This is the fork that swings round a robot's wrist and carries its last reducer, with 5.7 kN acting 0.54 m ahead of the swing axis. From the wrist centre, a reducer case of 186 mm with a 230 mm flange bolts on 128 mm to the left (12 M8 on a 208 mm circle), a 100 x 10 support bearing starts 65 mm to the right with a 95 x 8 seal inside it, and the last reducer's 150 mm spigot and 16 M8 on a 180 mm circle meet it 195 mm ahead. Three oiled gears, 56, 72 and 56 mm across, turn 82 to 98 mm to the right, at 0, 60 and 120 mm ahead; the middle one needs a 12 mm pin, the front one a cartridge with a 50 mm nose, whose 84 mm flange seats 48 mm to the right with 4 M6 on a 62 mm circle. A 6 mm pin, 91 mm below the last reducer's axis, sets that reducer's angle. An M10x1 gauge, 70 mm behind the wrist centre, reaches through the right cheek to a notch in the body and finds the zero of the swing. The body inside is 96 mm wide, and its M10 screws on a 144 mm circle are reached only from the right. Yearly need: 400.

About the swing axis, the reducer on the left alone holds the 3.1 kN m. With the wrist rolled a quarter turn, the same load tilts the fork instead, and bearings on both sides share this moment, but only if the fork stays stiff between them. Ductile iron is more than twice as stiff as aluminium, so the housing is cast in it, round one core, and milled from four sides.

The fork's inner faces stand 54 mm out, 6 mm clear of the body. On the left, a 230 mm drum takes the reducer's case; ahead, a 200 mm nose takes the last one.

The right cheek holds the gears in a pocket open to the outside, 75 to 110 mm out, so they go in from the right and a flat cover shuts the oil in. A 100 mm boss round the front cartridge closes this room toward the fork.

At the swing axis, the cheek's rim is 29 mm broad. Cover screws fit there, and so do two 17 mm holes through the cheek. As the fork is swung, one of them comes over each M10 screw of the body, and the cover hides them afterwards.

The model, in CadQuery:

```python
"""Swing housing."""

import math
import cadquery as cq

STOCK = 4  # on the machined faces of castings
LEAD = 0.8  # lead-in chamfer of seats and spigots
PITCH = {6: 1, 8: 1.25}
DOWEL_L = {6: 16, 10: 24}
PLUG_D, PLUG_SPOT = 16, 24  # DIN 908 oil plug
GAUGE_THREAD = (10, 1, 10)
CENTRE = ((0, 0),)
WAYS = {"+X": (1, 0, 0), "-X": (-1, 0, 0), "+Y": (0, 1, 0), "-Y": (0, -1, 0), "+Z": (0, 0, 1), "-Z": (0, 0, -1)}


def facing(way, x=0, y=0, z=0):
    """The plane through a point that looks one way."""
    return cq.Plane(origin=(x, y, z), xDir=(0, 1, 0) if "X" in way else (1, 0, 0), normal=WAYS[way])


def polar(r, angle):
    return r * math.cos(math.radians(angle)), r * math.sin(math.radians(angle))


def circle_of(d, count, start=0):
    return [polar(d / 2, start + 360 * k / count) for k in range(count)]


def turned(profile, on, at=CENTRE):
    """Revolves a closed profile of (diameter, height) about the plane's normal."""
    section = cq.Workplane("XZ").polyline([(d / 2, z) for d, z in profile]).close()
    solid = section.revolve(360, (0, 0, 0), (0, 1, 0)).val()
    return cq.Workplane(on).pushPoints(at).eachpoint(lambda loc: solid.moved(loc), True)


def egg(plane, a, ra, b, rb):
    """Draws two circles, side by side along x, and their tangents."""
    side = math.degrees(math.acos((ra - rb) / (b[0] - a[0])))
    big = [(a[0] + x, a[1] + y) for x, y in (polar(ra, t) for t in (side, 180, -side))]
    small = [(b[0] + x, b[1] + y) for x, y in (polar(rb, t) for t in (-side, 0, side))]
    return plane.moveTo(*big[0]).threePointArc(big[1], big[2]).lineTo(*small[0]).threePointArc(small[1], small[2]).close()


def seat(on, d, rise, fit=False):
    """A machined round: its floor, diameter and height. A fit has a lead-in."""
    mouth = [(d, rise - LEAD), (d + 2 * LEAD, rise)] if fit else [(d, rise)]
    return turned([(0, 0), (d, 0), *mouth, (0, rise)], on)


def holes(on, at, d, depth, drill=None, spot=0, rise=0):
    """Holes that go in from a plane. drill is the diameter and depth of the drilled hole; spot is a counterbore that rises from that plane."""
    top = [(0, rise), (spot, rise), (spot, 0)] if spot else [(0, 0)]
    core, deep = drill or (d, depth)
    end = [(core, -depth), (core, -deep)] if deep > depth else []
    return turned([*top, (d, 0), (d, -depth), *end, (0, -deep)], on, at)


def tapped(on, at, d, depth, fine=0):
    pitch = fine or PITCH[d]
    return holes(on, at, d, depth, (round(d - pitch + 0.01, 1), depth + 2 * pitch))


def reamed(on, at, d, depth, **more):
    return holes(on, at, d, depth, (d - 0.2, depth + 1), **more)


BEARING_61816 = (80, 100, 10)
TIGHT = 0.012
END_PLAY = 0.3
WRIST_MODULE = 2
HEAD_Y = 48
A5_CARRIER_BOLTS = [polar(72, a) for a in range(-120, 121, 20)]
CARTRIDGE_D = 80
CARTRIDGE_NOSE_D = 50
CARTRIDGE_BOLTS = [polar(31, a) for a in (65, 115, 245, 295)]
A5_GAUGE_X = -70
DRUM_D = 230
DRUM_Y = (54, 128)
A5_CASE_D = 186
A5_CASE_BOLTS = circle_of(208, 12, 15)
SIDE_TEETH = 26
IDLER_TEETH = 34
IDLER_X = WRIST_MODULE * (SIDE_TEETH + IDLER_TEETH) / 2
A6_APEX_X = 2 * IDLER_X
CHEEK_Y, CHEEK, GEAR_POCKET = (54, 110), ((0, 0), 85, (A6_APEX_X, 0), 62), ((0, 0), 56, (A6_APEX_X, 0), 44)
SIDE_COVER_BOLTS = [(x, s * z) for x, z in (polar(70, 155), polar(70, 100), (IDLER_X, 61.5), (A6_APEX_X + 37, 37)) for s in (-1, 1)]
NOSE_D, NOSE_X, A6_CASE_D, A6_BACK_X = 200, 195, 150, 168
A6_CASE_BOLTS = circle_of(180, 16, 11.25)
A6_DOWEL = (0, -91)
IDLER_PIN_D, FORK_SEAL, FORK_LIP_D, CARTRIDGE_COLLAR_D = 12, (80, 95, 8), 88, 84
FORK_SEAL_Y, SUPPORT_Y = 56.5, 65  # the seal stops on a lip; the support bearing comes pressed on a second cartridge, which is screwed to the body
POCKET_FLOOR = SUPPORT_Y + BEARING_61816[2]
CARTRIDGE_BOSS_D = CARTRIDGE_D + 20


def swing_body():
    nose = turned([(0, 89), (84, 89), (NOSE_D - 16, 127), (NOSE_D, 146), (NOSE_D, NOSE_X + STOCK), (0, NOSE_X + STOCK)], facing("+X"))
    nose = nose.edges(cq.selectors.NearestToPointSelector((146, 0, 0))).fillet(30)

    drum = turned([(0, DRUM_Y[0]), (DRUM_D - 16, DRUM_Y[0]), (DRUM_D, DRUM_Y[0] + 8), (DRUM_D, DRUM_Y[1] + STOCK), (0, DRUM_Y[1] + STOCK)], facing("+Y"))
    drum = drum.edges(cq.selectors.NearestToPointSelector((0, DRUM_Y[0] + 8, 0))).fillet(8)

    # blends the drum into the nose
    height = 106 - DRUM_Y[0]
    inset = height * math.tan(math.radians(20))
    blend = egg(cq.Workplane(facing("+Y", y=DRUM_Y[0])), (30, 0), 84, (135, 0), 52)
    blend = egg(blend.workplane(offset=height), (30, 0), 84 - inset, (135, 0), 52 - inset).loft(ruled=True)

    cheek = egg(cq.Workplane(facing("-Y", y=-CHEEK_Y[0])), *CHEEK).extrude(CHEEK_Y[1] + STOCK - CHEEK_Y[0])

    boss = turned([(0, 26), (CARTRIDGE_BOSS_D - 34, 28), (CARTRIDGE_BOSS_D, 39), (CARTRIDGE_BOSS_D, CHEEK_Y[0] + 4), (0, CHEEK_Y[0] + 4)], facing("-Y", A6_APEX_X))
    boss = boss.edges(cq.selectors.NearestToPointSelector((A6_APEX_X, -39, 0))).fillet(5)

    return nose.union(drum, clean=False).union(blend, clean=False).union(cheek, clean=False).union(boss, clean=False)


def swing_room():
    drum = cq.Workplane(facing("+Y")).circle((A5_CASE_D - 7) / 2).extrude(150)
    fork = cq.Workplane(facing("-Y")).circle((FORK_LIP_D - 7) / 2).extrude(100)
    gears = egg(cq.Workplane(facing("-Y", y=-POCKET_FLOOR)), *GEAR_POCKET).extrude(130 - POCKET_FLOOR)
    nose = turned([(0, 96), (54, 96), (60, 100), (60, 152), (120, A6_BACK_X + 2), (A6_CASE_D - 7, A6_BACK_X + 2), (A6_CASE_D - 7, 220), (0, 220)], facing("+X"))
    middle = (
        cq.Workplane("XZ", origin=(0, 34, 0))
        .polyline([(100, -30), (130, -70), (176, -62), (176, 62), (130, 70), (100, 30)])
        .close()
        .extrude(34 + 24)
        .edges("|Y")
        .fillet(6)
    )
    cartridge = cq.Workplane(facing("-Y", A6_APEX_X)).circle((CARTRIDGE_NOSE_D - 7) / 2).extrude(100)
    return (
        drum.union(fork, clean=False)
        .union(gears, clean=False)
        .union(nose, clean=False)
        .union(middle, clean=False)
        .union(cartridge, clean=False)
    )


drum_face = facing("+Y", y=DRUM_Y[1])
cover_face = facing("-Y", y=-CHEEK_Y[1])
nose_face = facing("+X", NOSE_X)
cartridge_face = facing("-Y", A6_APEX_X, -HEAD_Y)
gauge_face = facing("-Y", A5_GAUGE_X, -CHEEK_Y[1])

SWING_CUTS = [
    # drum face, A5 case seat and screws
    seat(drum_face, DRUM_D + 8, STOCK),
    seat(facing("+Y", y=DRUM_Y[0]), A5_CASE_D, DRUM_Y[1] - DRUM_Y[0], True),
    tapped(drum_face, A5_CASE_BOLTS, 8, 18),
    # cover face
    cq.Workplane(facing("-Y", 48, -CHEEK_Y[1])).rect(290, 190).extrude(STOCK).edges("|Y").fillet(10),
    # support bearing seat
    seat(facing("-Y", y=END_PLAY - SUPPORT_Y), BEARING_61816[1] - TIGHT, BEARING_61816[2] + END_PLAY, True),
    # fork seal seat, and the lip behind the seal
    seat(facing("-Y", y=-FORK_SEAL_Y), FORK_SEAL[1], SUPPORT_Y - END_PLAY - FORK_SEAL_Y, True),
    seat(facing("-Y", y=1 - CHEEK_Y[0]), FORK_LIP_D, FORK_SEAL_Y - CHEEK_Y[0] + 1),
    # cartridge room and seat
    seat(cartridge_face, CARTRIDGE_COLLAR_D + 1, POCKET_FLOOR - HEAD_Y),
    seat(facing("-Y", A6_APEX_X, -8), CARTRIDGE_NOSE_D, HEAD_Y - 8, True),
    # idler pin
    reamed(facing("-Y", IDLER_X, 2 - POCKET_FLOOR), CENTRE, IDLER_PIN_D, 12, spot=18, rise=2),
    # cover screws and cartridge screws
    tapped(cover_face, SIDE_COVER_BOLTS, 6, 14),
    tapped(cartridge_face, CARTRIDGE_BOLTS, 6, 11),
    # nose face, A6 case seat, screws and dowel
    seat(nose_face, NOSE_D + 8, STOCK),
    seat(facing("+X", A6_BACK_X - 1), A6_CASE_D, NOSE_X - A6_BACK_X + 1, True),
    tapped(nose_face, A6_CASE_BOLTS, 8, 15),
    reamed(nose_face, [A6_DOWEL], 6, DOWEL_L[6] / 2),
    # for the driver
    holes(cover_face, [A5_CARRIER_BOLTS[0], A5_CARRIER_BOLTS[-1]], 17, CHEEK_Y[1] - CHEEK_Y[0]),
    # the thread of a gauge cartridge, and the way of its pin
    tapped(gauge_face, CENTRE, GAUGE_THREAD[0], GAUGE_THREAD[2] + 2, fine=GAUGE_THREAD[1]),
    holes(gauge_face, CENTRE, 7, CHEEK_Y[1] - CHEEK_Y[0]),
    # oil port
    holes(facing("+Z", 156, 0, NOSE_D / 2 - 3), CENTRE, PLUG_D, 34, spot=PLUG_SPOT, rise=STOCK),
]

chips = cq.Workplane().newObject([solid for feature in SWING_CUTS for solid in feature.vals()])
housing = swing_body().cut(swing_room(), clean=False).cut(chips, clean=False)

result = housing
```
